Design the wheel rim for a 92 kg outdoor robot that steers by skidding. With four on each robot, that makes 800 a year.

The datum is the hub's face, with distances positive away from the robot. The hub is 96 mm in diameter and has four M8 threads on an 80 mm circle. Its pilot, 50 mm in diameter, stands 6 mm out of the face.

The tyre is foam-filled and cannot be stretched over a full flange. It needs a seat of 203 mm diameter, 56 mm wide and centred at -14 mm, between flanges of 216 mm. The inner flange is a separate ring, held by five M5 screws on a 190 mm circle.

The drive gives 55 N m at peak. When the robot stands on two wheels and skids, a tyre takes 360 N sideways at 165 mm radius. Mud, salt and stones are normal.

At 800 a year a sand-casting pattern pays, while a die would not. A356 fills thin spokes well. Only the tyre seat, the flange, the inner end and the hub's faces and pilot are turned.

The sideways skid governs. It tips the rim with 360 x 0.165 = 59 N m. Half the robot's weight, 451 N, acts 28 mm inward of the spokes' middle and adds 13 N m when the ground pushes the tyre toward the robot. With ten spokes, the worst one takes about 2 x 72 / (10 x 0.09) = 160 N at its outer end from the tipping, and 360 / 10 = 36 N as its share of the side force, 196 N in all. Over 29 mm, on a section 11 mm wide and 8 mm deep, that is some 48 MPa, which is still low for this alloy in the T6 temper, where it yields at about 165 MPa. The drive's torque adds about 11 MPa.

The outer flange is cast on; the inner side ends flat at -42 mm for the loose ring. Five bosses inside the barrel give its M5 screws 10 mm of thread, which the 4.5 mm wall could not. The windows between the spokes widen both ways from the mould's parting, so the pattern draws cleanly. The hub disc is 10 mm thick under the M8 heads.

The part in build123d (millimetres):

```python
"""Wheel rim."""

from math import cos, radians, sin
from build123d import *

TRACK = 486
BEAD_D = 203
RIM_D = 216
BEAD_W = 56
SPOKES, SPOKE_W = 10, 11
WHEEL_PCD = 80
WHEEL_PILOT = 50
BEAD_PCD = 190
HUB_FACE = 72
TUB_W = 370
RIM_MID = (TRACK - TUB_W) / 2 - HUB_FACE  # the tyre's middle, from the hub's face
PITCH = {3: 0.5, 4: 0.7, 5: 0.8, 6: 1, 8: 1.25}
CLEAR = {3: 3.4, 4: 4.5, 5: 5.5, 6: 6.6, 8: 9}
CUT = Mode.SUBTRACT


def circle_of(diameter, count, start=0.0):
    return [(diameter / 2 * cos(radians(start + k * 360 / count)), diameter / 2 * sin(radians(start + k * 360 / count))) for k in range(count)]


def facing(origin, normal, x=None):
    return Plane(origin=origin, x_dir=x or ((0, 1, 0) if normal[0] else (1, 0, 0)), z_dir=normal)


def level(z):
    return Plane.XY.offset(z)


def under(z):
    """A face that looks down; its y runs the other way."""
    return facing((0, 0, z), (0, 0, -1))


def flipped(points):
    return [(x, -y) for x, y in points]


def outline(points):
    """A polygon; a third number rounds that corner."""
    with BuildSketch() as sketch:
        Polygon(*[p[:2] for p in points], align=None)
        for x, y, radius in (p for p in points if len(p) > 2):
            fillet(sketch.vertices().sort_by_distance((x, y, 0))[0], radius)
    return sketch.sketch


def turned(profile, mode=Mode.ADD):
    """A solid of revolution about z, from (radius, z) points."""
    revolve(Plane.XZ * outline(profile), Axis.Z, mode=mode)


def sunk(plane, points, profile):
    """A hole of this (radius, depth) profile at each point of a face."""
    wire = Wire.make_polygon([(r, 0, -depth) for r, depth in [(0, profile[0][1]), *profile, (0, profile[-1][1])][:len(profile) + 1 + bool(profile[-1][0])]])
    hole = Solid.revolve(Face(wire), 360, Axis.Z)
    add([hole.moved(plane.location * Pos(*p)) for p in points], mode=CUT)


def drilled(plane, points, diameter, depth, blind=False):
    sunk(plane, points, [(diameter / 2, 0), (diameter / 2, depth), *([(0, depth + 0.18 * diameter)] if blind else [])])


def bored(plane, points, diameter, depth):
    """A seat with a lead-in."""
    sunk(plane, points, [(diameter / 2 + 0.5, 0), (diameter / 2, 0.5), (diameter / 2, depth)])


def tapped(plane, points, size, depth, blind=True):
    """A blind thread is drilled three pitches deeper."""
    core, bottom = (size - PITCH[size]) / 2, depth + 3 * PITCH[size]
    sunk(plane, points, [(size / 2, 0), (size / 2, depth), *([(core, depth), (core, bottom), (0, bottom + 0.36 * core)] if blind else [])])


RIM_BACK, RIM_LIP, RIM_FRONT, RIM_HUB_T = RIM_MID - BEAD_W / 2, RIM_MID + BEAD_W / 2, RIM_MID + BEAD_W / 2 + 7, 10
RIM_STOCK = 2
RIM_PARTING = RIM_HUB_T + RIM_STOCK - 0.2
BEAD_SCREWS = circle_of(BEAD_PCD, SPOKES // 2, 180 / SPOKES)


def rim_window(grow):
    """The opening between two spokes, about +x."""
    half = radians(180 / SPOKES)
    side = lambda r, s: (r * cos(half) + (SPOKE_W / 2 - grow) * sin(half), s * (r * sin(half) - (SPOKE_W / 2 - grow) * cos(half)), 4 + grow)
    return outline([side(57 - grow, -1), side(86 + grow, -1), (89 + grow, 0, 60), side(86 + grow, 1), side(57 - grow, 1)])


def rim_casting(stock=0.0):
    """The wheel rim before its holes, with stock on the faces that are turned."""
    bead, lip, back = BEAD_D / 2 + stock, RIM_D / 2 + stock, RIM_BACK - stock
    draft, pilot = 1.5 * bool(stock), WHEEL_PILOT / 2 - stock
    with BuildPart() as rim:
        turned([(pilot, -stock), (50 - 2 * stock, -stock), (52, 1), (62, 10, 8), (95, 10, 3), (97, back), (bead, back), (bead + draft, RIM_LIP - 1.1 * stock), (lip + draft / 3, RIM_LIP - 1.1 * stock),
                (lip, RIM_FRONT - 2 + stock), (lip - 2, RIM_FRONT + stock), (97 + stock, RIM_FRONT + stock), (94, RIM_FRONT - 3, 5), (58, RIM_FRONT - 3, 6),
                (51, RIM_HUB_T + RIM_STOCK), *([] if stock else [(51, RIM_HUB_T)]), (pilot - draft, RIM_HUB_T + stock)])
        with Locations(*[(x, y, back) for x, y in BEAD_SCREWS]):
            Cone(5, 6, 11 - back, align=(Align.CENTER, Align.CENTER, Align.MIN))
        for k in range(SPOKES):
            loft([Rot(0, 0, k * 360 / SPOKES) * Pos(0, 0, z) * rim_window(grow) for z, grow in ((2, 0.4), (RIM_PARTING, 0), (RIM_FRONT + 3, 0.6))], ruled=True, mode=CUT)
    return rim.part


with BuildPart() as rim:
    add(rim_casting())
    bored(under(0), [(0, 0)], WHEEL_PILOT, RIM_HUB_T)
    drilled(level(RIM_HUB_T), circle_of(WHEEL_PCD, 4, 45), CLEAR[8], RIM_HUB_T)
    tapped(under(RIM_BACK), flipped(BEAD_SCREWS), 5, 10)

result = rim.part
```
